Two driven wheels move a toy that weighs up to 1 kg loaded across smooth tables, and each needs a grip surface. The wheel's rim is 26 mm in diameter and 5.5 mm wide, with a ridge 0.5 mm high and 1.5 mm wide round its middle. The axle is to run about 15 mm above the table.

Each wheel carries up to 4 N and pushes with about 0.5 N in normal running, more when the toy is held. A screw head beside the wheel comes within 16.0 mm of the axle and reaches 0.6 mm past the rim's inner face, so nothing may touch it when the wheel leans a little. The surface must go on by hand, without glue, and stay on when children pull at it. At two per toy that makes 120,000 a year.

Grip on a smooth table and a fit without glue both point to soft rubber, stretched on. I press it in natural rubber as a plain ring, 30 mm outside and 5.5 mm wide.

The bore is 25.4 mm on a 26 mm rim, a stretch of 2.4%, enough to hold by itself. A groove 1.5 mm wide and 27 mm in diameter takes the rim's ridge, which keeps the ring from walking off sideways. Over the groove 1.5 mm of rubber remains, and 2.3 mm elsewhere. The mould's bead that forms the groove is low enough for the ring to be stripped off it.

Stretched on, the tyre grows to about 30.5 mm, so it passes the screw head with roughly 0.7 mm to spare. The edges are rounded by 0.8 mm, which helps there when the wheel leans.

The model, in FreeCAD:

```python
"""Tyre. Moulded a little small, and stretched over the wheel's ridge."""

import FreeCAD as App
import Part
from FreeCAD import Vector

TYRE_D = 30
TYRE_W = 5.5
TYRE_BORE = 25.4
WHEEL_D = 26
RIDGE_H = 0.5
RIDGE_W = 1.5

tyre = Part.makeCylinder(TYRE_D / 2, TYRE_W)
tyre = tyre.makeFillet(0.8, [e for e in tyre.Edges if isinstance(e.Curve, Part.Circle)])
tyre = tyre.cut(Part.makeCylinder(TYRE_BORE / 2, TYRE_W))
tyre = tyre.cut(Part.makeCylinder(WHEEL_D / 2 + RIDGE_H, RIDGE_W, Vector(0, 0, (TYRE_W - RIDGE_W) / 2)))

result = tyre
Part.show(result)
```
